The rear end of a robot's drive housing covers a motor and holds the control board. Its axis is z; angles run from x.

- **Housing ring:** outer radius 21, with a flat at 41°, 17.5 from the axis, ending at z = −7. Its spigot, radius 19 and flat 15.5, runs on to z = −14. M2×5 screws at z = −10.6, 275° and 355°, enter inserts topped at radius 19.
- **Motor:** 10 in x by 12 in y, centred on x = −7.8, ending at z = −41.4.
- **Board:** 1.6 thick, on 3 mm spacers that stand on z = −45. Four M2×8 screws form a 27 mm square on the axis. The board's own x points to 198° and its y to 108°.
- **Plugs:** on the board's inner face, 6 deep, covering x −11.7 to −3.2 and y ±5.3 in board axes. They come through from inside on their leads.

Dry, dusty rooms; ten a year.

The face under the board is the natural one to print on. It comes out flat, and everything above it rises without supports. The material is ABS, 1.8 mm thick.

The board's screws are 19.1 mm from the axis, but the body tapers from radius 21 to 17 at that face. Four posts, 6 mm in diameter and 10 mm long, therefore stand partly outside the cone, and their upper ends are rounded. Each has a 3 mm hole, 5.5 mm deep, for a 4 mm threaded insert. The screws reach 3.4 mm in.

The plugs are 6 mm deep and the spacers only 3 mm, so a window of 11.5 × 13 mm lets them into the cup. It also lets them out on their leads, to be plugged in.

At the open end the bore is 19.2 mm in radius, 0.2 mm a side over the spigot, with a matching flat and a 0.5 mm lead-in. The cup screws have 2.4 mm holes and 4.8 mm spot faces.

CAD program (CadQuery, mm):

```python
"""Rear cup. Covers the rear motor, and carries the board on four posts."""

import math
import cadquery as cq

M2_LOOSE = 2.4  # where a printed piece places the screw
MODULE_R = 21
MODULE_END = 45  # from z = 0 to the face under the board; leaves 1.8 behind the motor
CUP_WALL = 1.8
LEAD_IN = 0.5
FLAT_ANGLE = 41
FLAT = 17.5  # axis to the flat
TAPER_FROM = 19
TAPER_R = 17
RING_END = 7
CUP_SCREW_ANGLES = (185, 265)
CUP_SCREW_Z = 10.6
CUP_SCREW_SEAT = 20.6
CUP_SCREW_SPOT_D = 4.8
INSERT_D = 3  # M2 heat-set inserts
POST_HOLE_L = 5.5
POST_D = 6
POST_L = 10
BOARD_TURN = 18
BOARD_SCREW_PITCH = 27
WINDOW_AT, WINDOW = (-7, 0), (11.5, 13)  # in the rear cup, for the motors' plugs


def polar(radius, angle, z=0):
    return cq.Vector(radius * math.cos(math.radians(angle)), radius * math.sin(math.radians(angle)), z)


def row(ways, pitch):
    return [(k - (ways - 1) / 2) * pitch for k in range(ways)]


def radial(radius, angle, z=0):
    """A place on the housing, with its z pointing outward."""
    return cq.Workplane(cq.Plane(origin=polar(radius, angle, z), xDir=(0, 0, 1), normal=polar(1, angle)))


CUP_SCREWS = [(CUP_SCREW_SEAT, 180 - angle, -CUP_SCREW_Z) for angle in CUP_SCREW_ANGLES]
REAR_FACE = cq.Plane(origin=(0, 0, -MODULE_END), xDir=-polar(1, BOARD_TURN), normal=(0, 0, -1))
BOARD_SCREWS = [(x, y) for x in row(2, BOARD_SCREW_PITCH) for y in row(2, BOARD_SCREW_PITCH)]


def tapered(inset):
    """The rear cup's body, or with an inset the room in it."""
    body = (
        cq.Workplane("XZ")
        .polyline([(0, -RING_END), (0, inset - MODULE_END), (TAPER_R - inset, inset - MODULE_END),
                   (MODULE_R - inset, -TAPER_FROM), (MODULE_R - inset, -RING_END)])
        .close()
        .revolve(360, (0, 0), (0, 1))
    )
    beyond_flat = radial(FLAT - inset, FLAT_ANGLE).rect(4 * MODULE_END, 4 * MODULE_R).extrude(MODULE_R)
    return body.cut(beyond_flat)


posts = (
    cq.Workplane(REAR_FACE)
    .pushPoints(BOARD_SCREWS)
    .circle(POST_D / 2)
    .extrude(-POST_L)
    .edges(">Z")
    .fillet(POST_D / 3)
)
cup = tapered(0).union(posts).cut(tapered(CUP_WALL))
rim = cup.faces(">Z").val().innerWires()[0]
cup = cup.newObject(rim.Edges()).chamfer(LEAD_IN)

window = (
    cq.Workplane(REAR_FACE)
    .center(*WINDOW_AT)
    .rect(*WINDOW)
    .extrude(-CUP_WALL)
    .edges("|Z")
    .fillet(1)
)
inserts = cq.Workplane(REAR_FACE).pushPoints(BOARD_SCREWS).circle(INSERT_D / 2).extrude(-POST_HOLE_L)
cup = cup.cut(window).cut(inserts)

for place in CUP_SCREWS:
    cup = cup.cut(radial(*place).circle(M2_LOOSE / 2).extrude(CUP_WALL, both=True))
    cup = cup.cut(radial(*place).circle(CUP_SCREW_SPOT_D / 2).extrude(CUP_WALL))

result = cup
```
